Two square aluminium tubes form a sliding boom for a small satellite antenna. This piece joins them: it stays on the end of the outer tube, guides the inner one, and lets a gloved hand lock it anywhere without tools.

Datum is the outer tube's end, on the boom's axis. The outer tube is 25 mm square and the inner one 20 mm. Behind the joint, the inner tube carries a 21.6 mm square slider that must not come out. From the front, the 7 mm head of a screw under the inner tube, 4 mm high, must come to a stop when the boom is pushed in.

The antenna, its mount and the tube put about 1 N m of bending on the joint. Play should be taken up once the boom is set, as wind shakes it. The piece may reach 25 mm in front of the datum and 25 mm behind it. -40 to +55 °C, rain and sun; 80 a year.

A stepped socket, a split clamp, a nut pocket and a boss in one small body would take many milling set-ups. Sintered PA12 gives them in one go, and 80 a year don't pay for a mould.

The body is 32 mm square. Its rear socket, 25.3 mm square and 17 mm deep, is bonded on the outer tube. The front bore is 20.4 mm square and 20 mm long. The step between them stops the 21.6 mm slider, and the 5.8 mm wall in front stops the screw's head.

The top of the front part is slit lengthways, 2 mm wide, and cut free of the rear by a 1.5 mm cross slit. An M4 wing screw through two lugs can thus close it on the tube without straining the bonded socket. A hexagonal pocket, 3 mm deep, keeps the nut from turning.

Below, a boss holds an M6 brass insert for a thumb screw, which locks the slide. Metal threads last longer than threads in nylon. The insert's hole is 8 mm across, to suit the usual M6 heat-set insert. A 7 mm hole would be 1 mm too small: the insert would split the boss or push molten nylon ahead of it. Round the 8 mm hole, the 14 mm boss keeps a 3 mm wall.

CAD program (build123d, mm):

```python
"""Boom collar."""

from functools import cache
from build123d import *

CLEAR = {2: 2.4, 3: 3.4, 4: 4.5, 5: 5.5, 6: 6.6, 8: 9}
TUBE_SLIDE = 0.3
SLIT = 2
BOOM_W = 25
BOOM_INNER_W = 20
BOOM_CORNER = 2
BOOM_SOCKET_W = 32
BOOM_BORE = BOOM_W + TUBE_SLIDE
BOOM_COLLAR_BACK = 17
BOOM_COLLAR_FRONT = 20
COLLAR_LOCK_X = 11
COLLAR_CLAMP_AT = (12, 23)
COLLAR_LUG_W = 18
UP, DOWN = (Align.CENTER, Align.CENTER, Align.MIN), (Align.CENTER, Align.CENTER, Align.MAX)
CUT = Mode.SUBTRACT


def spot(x, y, z, way=(0, 0, 1)):
    """A place on a face; its z axis points out of the work."""
    return Plane((x, y, z), z_dir=way).location


def drill(places, d, depth):
    with Locations(*places):
        Cylinder(d / 2, depth, align=DOWN, mode=CUT)


BELOW = (0, 0, -1)
COLLAR_BOSS_Z, NUT_SUNK = -19, 3
BOOM_CLAMP_SCREW, BOOM_CLAMP_NUT = (Plane((COLLAR_CLAMP_AT[0], side * y, COLLAR_CLAMP_AT[1]), (1, 0, 0), (0, side, 0)).location
                                    for side, y in ((1, COLLAR_LUG_W / 2), (-1, COLLAR_LUG_W / 2 - NUT_SUNK)))


@cache
def make_boom_collar():
    """Bonded on the outer boom; a wing screw closes it on the inner boom, and a thumb screw locks that. Origin at the outer boom's end."""
    with BuildPart() as collar:
        with BuildSketch(Plane.YZ.offset(-BOOM_COLLAR_BACK)):
            RectangleRounded(BOOM_SOCKET_W, BOOM_SOCKET_W, 3)
        extrude(amount=BOOM_COLLAR_BACK + BOOM_COLLAR_FRONT)
        with BuildSketch(Plane.XZ):
            with Locations(COLLAR_CLAMP_AT):
                Circle(7)
                Rectangle(14, 10, align=(Align.CENTER, Align.MAX))
        extrude(amount=COLLAR_LUG_W / 2, both=True)
        with Locations((COLLAR_LOCK_X, 0, COLLAR_BOSS_Z)):
            Cylinder(7, 5, align=UP)
        with BuildSketch(Plane.YZ):
            RectangleRounded(BOOM_BORE, BOOM_BORE, BOOM_CORNER)
        extrude(amount=-BOOM_COLLAR_BACK, mode=CUT)
        with BuildSketch(Plane.YZ):
            RectangleRounded(BOOM_INNER_W + 0.4, BOOM_INNER_W + 0.4, BOOM_CORNER)
        extrude(amount=BOOM_COLLAR_FRONT, mode=CUT)
        with Locations((3, 0, 0)):
            Box(BOOM_COLLAR_FRONT, SLIT, 40, align=(Align.MIN, Align.CENTER, Align.MIN), mode=CUT)
            Box(1.5, 40, 40, align=(Align.MIN, Align.CENTER, Align.MIN), mode=CUT)
        drill([BOOM_CLAMP_SCREW], CLEAR[4], COLLAR_LUG_W)
        with BuildSketch(BOOM_CLAMP_NUT):  # keeps the M4 nut from turning
            RegularPolygon(3.65, 6, major_radius=False)
        extrude(amount=NUT_SUNK, mode=CUT)
        drill([spot(COLLAR_LOCK_X, 0, COLLAR_BOSS_Z, BELOW)], 8, -COLLAR_BOSS_Z)  # for an M6 heat-set insert
    return collar.part


result = make_boom_collar()
```
